This is the floor of a welded switchboard section 2,200 mm long, 775 mm deep and about 700 kg in mass, which stands on a channel base; 40 are made a year. From the left end, the front face and the underside, M8 base bolts sit 100 mm from each end and 18 mm from front and rear, and two cable gland plates of 320 × 260 mm are centred at 200 and 2,000 mm, 165 mm back, with 4.8 mm tapping screws 295 × 235 mm apart. The end walls are 1.9 mm thick, with returns 30 mm wide along front and rear that end in 15 mm lips turned inward; door gaskets 15 mm wide seal on the front, where 5.5 mm cover screws enter at 946 and 1,154 mm, 42 mm up, and one more enters the rear at 1,550 mm, 20 mm up.

One sheet can be floor, front rail and rear rail together. It is laser-cut from 1.9 mm steel and folded, then welded into the carcass and powder coated.

Both long edges turn up 55 mm and end in a 15 mm lip. The front rail is the sealing face for the doors, and its height leaves 10.8 mm of steel above the cover screws' holes. The folds also stiffen the long edges.

The rails stop 30 mm from each end, where the walls' returns begin. The floor itself runs on as wings between the walls. Slots 2.1 mm wide let the walls' lips pass and relieve the ends of the bends.

Under each gland plate is an opening of 270 × 210 mm, which leaves a 25 mm rim for the screws. Tapping screws cut their own threads in 3.8 and 4.4 mm holes. The base bolts have 9 mm holes.

CAD program (CadQuery, mm):

```python
"""Drive floor. x counts from the left end and z from the underside, but y from the door faces, 25 in front of the floor's front face."""

import cadquery as cq

SHEET = 1.9  # carcass, doors, covers, mounting plates, and the partitions that carry terminals
LONG_RADIUS = 3.2  # inside the long bends of carcass, plates and rear covers; all others have one thickness
CORNER_GAP = 0.2  # between a wing and the wall's returns and lips
DEPTH = 825
FRONT = 25  # face of the carcass
REAR = DEPTH - FRONT
MIDDLE = DEPTH / 2
WIDTH = {6: 400, 7: 500, 8: 300, 9: 600, 10: 400}  # by column
LEFT = {c: sum(WIDTH[k] for k in WIDTH if k < c) for c in WIDTH}
BUS_ALLEY = 8
CABLE_ALLEYS = (6, 10)
COVER_JOINT = 8  # column at whose left edge two covers meet inside a section
FACE = 30  # sealing face beside an opening
WIDE_FACE = 55  # where a cover is screwed on
LIP = 15
CLEAR = 1  # between a sheet's edge and a lip
INSIDE = REAR - FRONT - 2 * (LIP + CLEAR)
CLEARANCE = {8: 9, 10: 11, 12: 13, 16: 17}  # holes for bolts
BASE_BOLT, BASE_BOLT_X, BASE_BOLT_Y = 8, 100, 43
CUT_CORNER = 10
GLAND_PLATE = (320, 260, 190)  # wide, deep, y
GLAND_RIM = 25
COVER_SCREW_X, COVER_SCREW_Z = 46, 42
REAR_SCREW_X = 20
PILOT = 3.8
COVER_PILOT = 4.4


def tray(length, rail):
    """A floor, or upside down a roof: rails at front and rear, and wings that reach into the walls. The slots for the walls' lips relieve the bends."""
    long, deep = length - 2 * FACE, REAR - FRONT
    inside = (
        cq.Workplane("XY")
        .box(long, deep - 2 * SHEET, rail - 2 * SHEET)
        .edges("|X")
        .fillet(LONG_RADIUS)
    )
    opening = cq.Workplane("XY").box(long, deep - 2 * LIP, rail, centered=(True, True, False))
    rails = (
        cq.Workplane("XY")
        .box(long, deep, rail)
        .edges("|X")
        .fillet(LONG_RADIUS + SHEET)
        .cut(inside)
        .cut(opening)
        .translate((length / 2, MIDDLE, rail / 2))
    )
    sheet = (
        cq.Workplane("XY", origin=(length / 2, MIDDLE, 0))
        .rect(length - 2 * SHEET, INSIDE)
        .extrude(SHEET)
    )
    wing = FACE - 2 * SHEET - CORNER_GAP
    wings = (
        cq.Workplane("XY")
        .pushPoints([(SHEET + wing / 2, MIDDLE), (length - SHEET - wing / 2, MIDDLE)])
        .rect(wing, deep - 2 * (SHEET + CORNER_GAP))
        .extrude(SHEET)
        .edges("|Z")
        .fillet(LONG_RADIUS)
    )
    return rails.union(sheet).union(wings)


length = sum(WIDTH.values())
part = tray(length, WIDE_FACE)

base_bolts = (
    cq.Workplane("XY", origin=(length / 2, MIDDLE, 0))
    .rarray(length - 2 * BASE_BOLT_X, DEPTH - 2 * BASE_BOLT_Y, 2, 2)
    .circle(CLEARANCE[BASE_BOLT] / 2)
    .extrude(SHEET)
)
part = part.cut(base_bolts)

wide, deep, y = GLAND_PLATE
for column in CABLE_ALLEYS:
    plate = cq.Workplane("XY", origin=(LEFT[column] + WIDTH[column] / 2, y, 0))
    opening = (
        plate.rect(wide - 2 * GLAND_RIM, deep - 2 * GLAND_RIM)
        .extrude(SHEET)
        .edges("|Z")
        .fillet(CUT_CORNER)
    )
    screws = (
        cq.Workplane("XY", origin=(LEFT[column] + WIDTH[column] / 2, y, 0))
        .rarray(wide - GLAND_RIM, deep - GLAND_RIM, 2, 2)
        .circle(PILOT / 2)
        .extrude(SHEET)
    )
    part = part.cut(opening).cut(screws)

# A front cover's two lower screws, at its corners
alley = LEFT[BUS_ALLEY]
cover_screws = (
    cq.Workplane("XZ", origin=(0, FRONT, 0))
    .pushPoints([(x, COVER_SCREW_Z) for x in (alley + COVER_SCREW_X, alley + WIDTH[BUS_ALLEY] - COVER_SCREW_X)])
    .circle(COVER_PILOT / 2)
    .extrude(-SHEET)
)

# In the rear rail of a floor or roof: in the middle of the longest cover
rear_screw = (
    cq.Workplane("XZ", origin=(0, REAR, 0))
    .center((LEFT[COVER_JOINT] + length) / 2, REAR_SCREW_X)
    .circle(COVER_PILOT / 2)
    .extrude(SHEET)
)

result = part.cut(cover_screws).cut(rear_screw)
```
